- A robot's belly pan has a step at the rear, where tools hang. This part is the upright wall that closes the pan there.
- Datum: middle of the body; heights from the pan's underside.
- Stands on the pan's floor, whose upper face is at 1.5 and whose edge runs along y -182.1.
- Meets the pan's sloping rear sides, whose inner faces rise from y -202 at the floor to y -276 at 94.
- Seals against 2 mm foam on the body wall: a middle face at y -183.5, 421 wide, then two faces running outward and back at 45 degrees.
- The top must end level with the pan's rim, at 94.
- Rain and mud outside; no load but the foam's push.
- 10 needed a year.

The wall has three faces, and it has to follow the body wall at a constant gap so that the foam seals. One strip of 1.5 mm 5052 aluminium, folded twice by 45 degrees, gives all three without a seam in the sealing face. It is the pan's own thickness, which suits the weld between them.

The outer face runs 1.4 mm from the body wall and squeezes the 2 mm foam by 30%. The strip is 92.5 mm high: it stands on the floor, flush with its edge, and ends at the rim.

The two end faces are cut to the slope of the pan's sides, from about 25 mm long at the floor to 132 mm at the rim. A small step at their lower corner clears the radius of the pan's fold. Edges are broken by 0.25 mm while the blank is still flat. It is coated after it is welded in.

CAD program (CadQuery, mm):

```python
"""Tray recess."""

import math
import cadquery as cq

BODY_L = 560
RECESS_W, RECESS_DEPTH = 610, 95
SKIN = 1.5
SKIN_R = 2
LAP_GAP = 1.4
EDGE_BREAK, RELIEF_L = 0.25, 6  # large sheets have their cut edges brushed in the flat; the small corner reliefs are drawn square
DISH_H, DISH_INSET, EAVE = 94, 74, 4


def break_edges(part):
    """Chamfers a sheet's outline and cut-outs on both faces."""
    return part.edges("not |Z").filter(lambda e: e.Length() > RELIEF_L).chamfer(EDGE_BREAK)


def set_back(angle, radius):
    """From a bend's sharp corner to where its radius starts."""
    return radius * math.tan(math.radians(angle / 2))


UNDER = -1
DISH_RISE = DISH_H - SKIN


def recess_wall(lap):
    """The three upright faces that close a dish at the recess."""
    recess = lap * (LAP_GAP + SKIN)
    floor = RECESS_DEPTH - BODY_L / 2 - recess
    flank = (RECESS_W - BODY_L) / 2 - recess * math.sqrt(2)
    back = set_back(45, SKIN_R)
    x, face = flank - floor - back, floor + SKIN

    def on_bend(radius, angle):
        a = math.radians(angle)
        return (x + radius * math.sin(a), face - SKIN - SKIN_R + radius * math.cos(a))

    # half of the middle face, with its bend
    half = (
        cq.Workplane("XY", origin=(0, 0, SKIN))
        .moveTo(0, face)
        .lineTo(x, face)
        .threePointArc(on_bend(SKIN_R + SKIN, 22.5), on_bend(SKIN_R + SKIN, 45))
        .lineTo(*on_bend(SKIN_R, 45))
        .threePointArc(on_bend(SKIN_R, 22.5), (x, floor))
        .lineTo(0, floor)
        .close()
        .extrude(DISH_RISE)
    )

    # the flank, from the bend out to the lip
    rim = BODY_L / 2 + lap * EAVE
    near, far = ((floor + l) * math.sqrt(2) - back for l in (rim - DISH_INSET, rim))
    outline = [(0, 0), (near - 2, 0), (near + 1.5, 2), (far - 0.3, DISH_RISE), (0, DISH_RISE)]
    flank_plane = cq.Plane(
        origin=(*on_bend(SKIN_R + SKIN, 45), SKIN), xDir=(1, -1, 0), normal=(-1, -1, 0)
    )
    half = half.union(cq.Workplane(flank_plane).polyline(outline).close().extrude(SKIN))

    return half.union(half.mirror("YZ"))


result = break_edges(recess_wall(UNDER))
```
